- Closes the rear of a robot arm's elbow over a belt drive and a bow of cables. Fitters take it off for service.
- Datum: the elbow's milled rear face and the axis of its round mouth.
- Face: Ø216 outside, Ø186 mouth. Six M4 threads at radius 100, at 0, 50, 130, 180, 230 and 310° from the horizontal.
- Between face and part lies a sponge gasket, pressed to 2 mm.
- Each screw runs in a bought steel collar, Ø6 with a 9 mm head, which spans the gasket and 3 mm more.
- Inside: an upright bearing plate, 100 mm wide, with ends rounded to radius 102, stands 15 mm out from the face. The cables reach 73 mm out, within 45 mm of the axis.
- IP54, coolant mist, knocks from hands and tools.
- 1,500 a year.

A deep, light cover with screw pockets, 1,500 times a year, justifies a mould. ABS stands knocks and needs no paint.

The wall is 2.5 mm, except for the floors under the screws. The cap is 78 mm deep, which leaves over 4 mm behind the cables. It starts at Ø212, 2 mm inside the elbow's rim, and rounds off toward the rear, where only the cables need depth. The first 19 mm of the side lean in by 1.6°, so the part leaves a plain two-plate mould. They still clear the bearing plate's ends by about 1 mm.

The screws sit in six wells that are open to the outside, so a straight key reaches them. Each well has a 3 mm floor with a 6.4 mm hole, as the collars ask. The collars take the screw's force, and the plastic only presses the gasket. The inside follows each well at the same wall thickness, with rounded corners, to avoid sink marks. The wells beside the bearing plate clear it by over 5 mm.

The model, in build123d:

```python
"""Elbow cap. Its rim is z = 0, 2 mm behind the elbow's rear face; z points to the rear along the mouth's axis, and x is horizontal."""

import math
from functools import cache
from typing import NamedTuple
from build123d import *

AXES = {"+X": (1, 0, 0), "-X": (-1, 0, 0), "+Y": (0, 1, 0), "-Y": (0, -1, 0), "+Z": (0, 0, 1), "-Z": (0, 0, -1)}
PITCH = {3: 0.5, 4: 0.7, 5: 0.8, 6: 1, 8: 1.25, 10: 1.5, 12: 1.75, 16: 2, 25: 1.5, 32: 1.5}


def facing(axis, x=0, y=0, z=0):
    """The plane through a point that looks along an axis."""
    return Plane((x, y, z), x_dir=AXES["+Y" if "X" in axis else "+X"], z_dir=AXES[axis])


def polar(radius, angle):
    return radius * math.cos(math.radians(angle)), radius * math.sin(math.radians(angle))


class Screws(NamedTuple):
    """A screwed joint. The threads start at the face, and the heads bear one grip above it."""
    face: Plane
    spots: list
    d: int
    length: float
    grip: float
    passage: float = 0  # depth of the drilled hole, where it runs on past the thread

    @property
    def thread_depth(self):
        return math.ceil(self.length - self.grip + 1.5 * PITCH[self.d])

    @property
    def drill_depth(self):
        return self.passage or math.ceil(self.thread_depth + 2.5 * PITCH[self.d])

    def on(self, face):
        return self._replace(face=face)

    def less(self, washer):
        return self._replace(grip=self.grip - washer)

    def at(self, height):
        return [self.face.location * Pos(x, y, height) for x, y in self.spots]


class Seat(NamedTuple):
    """A round machined face with a stepped bore: (diameter, depth) for each step."""
    face: Plane
    across: float
    steps: tuple = ()
    stock: float = 9


ELBOW_OFFSET = 100
GASKET_GAP = 2
SHEET = 3
LIMITER_HOLE = 6.4
LIMITER_HEAD = 1
COVER_GRIP = GASKET_GAP + SHEET + LIMITER_HEAD
ELBOW_REAR = -86
ELBOW_R = 106
CAP_DEEP, COVER_WALL, COVER_LIP = 78, 2.5, SHEET
ELBOW_BACK = Seat(facing("-X", ELBOW_REAR, 0, ELBOW_OFFSET), 2 * ELBOW_R + 10, stock=12)
CAP_SCREWS = Screws(ELBOW_BACK.face, [polar(100, a) for a in (0, 50, 130, 180, 230, 310)], 4, 12, COVER_GRIP)


def outline(points):
    """A polygon; a third number rounds that corner."""
    with BuildSketch(mode=Mode.PRIVATE) as sketch:
        turning = sum(a[0] * b[1] - b[0] * a[1] for a, b in zip(points, [*points[1:], points[0]]))
        Polygon(*[p[:2] for p in (points if turning > 0 else points[::-1])], align=None)
        for x, y, radius in (p for p in points if len(p) == 3):
            fillet(sketch.vertices().sort_by_distance((x, y, 0))[0], radius)
    return sketch.sketch


def oval(first, second, apart):
    """Two circles and their tangents: one radius at the origin, the other at x = apart."""
    long = abs(apart)
    angle = math.degrees(math.acos((first - second) / long))
    (x0, y0), (x1, y1) = polar(first, angle), polar(second, angle)
    with BuildLine(mode=Mode.PRIVATE) as rim:
        ThreePointArc((x0, y0), (-first, 0), (x0, -y0))
        Line((x0, -y0), (long + x1, -y1))
        ThreePointArc((long + x1, -y1), (long + second, 0), (long + x1, y1))
        Line((long + x1, y1), (x0, y0))
    face = Face(rim.wire())
    return Rot(0, 0, 0 if apart > 0 else 180) * Rot(0 if face.normal_at().Z > 0 else 180, 0, 0) * face


def turned(profile, at=Plane.XY, mode=Mode.ADD):
    """Revolves a profile of (radius, height) about the normal of a plane."""
    revolve(at.location * (Plane.XZ * outline(profile)), Axis(at.origin, at.z_dir), mode=mode)


def raised(sketch, at, high, taper=0, mode=Mode.ADD):
    """Extrudes a sketch from a plane."""
    extrude(at * sketch, high, dir=at.z_dir, taper=taper, mode=mode)


CAP_WELL_R = 6


@cache
def cap_body(wall):
    """The elbow cap's outside, or with a wall the room in it. Inside corners are rounded with half a wall, outside ones with one wall more."""
    with BuildPart() as well:
        raised(oval(CAP_WELL_R + wall, CAP_WELL_R + wall + 3, 12), Plane.XY.offset(COVER_LIP - 1.6 * wall), CAP_DEEP, -2)
    with BuildPart() as body:
        turned([(0, 0), (ELBOW_R - wall, 0), (ELBOW_R - 0.6 - wall, 22, 30 - wall), (ELBOW_R - 14 - wall, CAP_DEEP - wall, 52 - wall), (0, CAP_DEEP - wall)])
        add([Pos(x, y) * Rot(0, 0, math.degrees(math.atan2(y, x))) * well.part for x, y in CAP_SCREWS.spots], mode=Mode.SUBTRACT)
        fillet(body.edges(Select.NEW).filter_by(lambda edge: edge.center().Z > COVER_LIP + 1), 1.5 * COVER_WALL - wall)
        if not wall:
            floors = body.edges().filter_by_position(Axis.Z, COVER_LIP - 0.01, COVER_LIP + 0.01)
            fillet(floors.filter_by(lambda edge: math.hypot(edge.center().X, edge.center().Y) < ELBOW_R - 0.3), COVER_WALL / 2)
    return body.part


with BuildPart() as cap:
    add(cap_body(0))
    add(cap_body(COVER_WALL), mode=Mode.SUBTRACT)
    with Locations(*CAP_SCREWS.spots):
        Hole(LIMITER_HOLE / 2)

result = cap.part
```
